The cover of a fused switch may open only at OFF. The handle, mounted in the cover, carries a bracket inside; a fixed part on the box must catch it. Origin: handle axis, 5 mm below the box's rim; y points into the box, z up.

- Front wall: inner face y = -26.5, with 4.5 mm holes at x = -47 and -33, z = -14.
- Bracket at OFF: a leg 14 mm wide at y = 19.5 to 22, and on it a toe reaching to x = -21, top at z = -3.7. It must lift out freely.
- Toward ON it turns 75 degrees, toe first, toward -x. Catch the toe within 10 degrees and hold it to the end. The leg's corners sweep a radius of 23.1 mm.
- The bracket's plate passes above, at z = 1.3.
- A 150 N outward pull at the handle puts about 180 N upward on this part, at worst at y = 16.
- Indoors, dry. 1,500 a year.

The toe passes under a fixed ledge as soon as the handle leaves OFF, so the keeper is a simple angle: one flange on the wall, one ledge over the toe's path.

The ledge reaches y = 16. At OFF the toe lies 3.5 mm beyond it and lifts out; after about 9 degrees its corner is underneath. A cut-out lets the leg turn, 1.4 mm clear of its corners, while the toe still reaches under the ledge at ON. The ledge is 2.5 mm thick, with 1.2 mm to the toe below and 1.3 mm to the bracket's plate above.

180 N at 41 mm from the flange is 7.4 N m. Over the 43 mm long bend that makes 7,400 / (43 x 2.5² / 6) = 165 MPa. The same moment pulls on the two wall screws with about 950 N together, in M4 threads only 2.5 mm long. I therefore use C45, laser-cut, folded at 3.75 mm inside radius, tapped, hardened to 30 HRC and zinc plated.

The part in CadQuery (millimetres):

```python
"""Keeper. An angle on the front wall, top at z = 0, that holds the cover down unless the handle is at OFF"""

import cadquery as cq

SHEET = 1.5
PLATE = 2.5
PLATE_R = 1.5 * PLATE  # inside radius of a bend in C45 or S355
LENGTH = 430
WIDTH = 220
WALL = -WIDTH / 2 + SHEET
AXIS_X, AXIS_Y = -67, -82
DRIVE_R = 22
KEEPER_Z = 211
KEEPER_SCREWS = [(-114, 197), (-100, 197)]
KEEPER_THREAD = 4


def span(x0, x1, y0, y1):
    """A cutter through the top plate, by the edges of its rectangle."""
    return (
        cq.Workplane("XY")
        .center((x0 + x1) / 2, (y0 + y1) / 2)
        .rect(x1 - x0, y1 - y0)
        .extrude(-PLATE)
    )


def on_wall(screws, top):
    return [(x - AXIS_X, z - top) for x, z in screws]


screws = on_wall(KEEPER_SCREWS, KEEPER_Z)
left, right, leg = screws[0][0] - 8, -12, WALL - AXIS_Y
outer_r = PLATE_R + PLATE

keeper = (
    cq.Workplane("YZ", origin=(left, 0, 0))
    .moveTo(leg, -22)
    .lineTo(leg, -outer_r)
    .tangentArcPoint((outer_r, outer_r))
    .lineTo(16, 0)
    .lineTo(16, -PLATE)
    .lineTo(leg + outer_r, -PLATE)
    .tangentArcPoint((-PLATE_R, -PLATE_R))
    .lineTo(leg + PLATE, -22)
    .close()
    .extrude(right - left)
    .cut(span(-DRIVE_R - 2.5, 0, -13, 13))  # room for the drive bracket's leg
    .cut(span(-DRIVE_R + 1, 0, 0, DRIVE_R))
)
holes = (
    cq.Workplane("XZ")
    .pushPoints(screws)
    .circle(KEEPER_THREAD / 2)
    .extrude(LENGTH, both=True)
)

result = keeper.cut(holes)
```
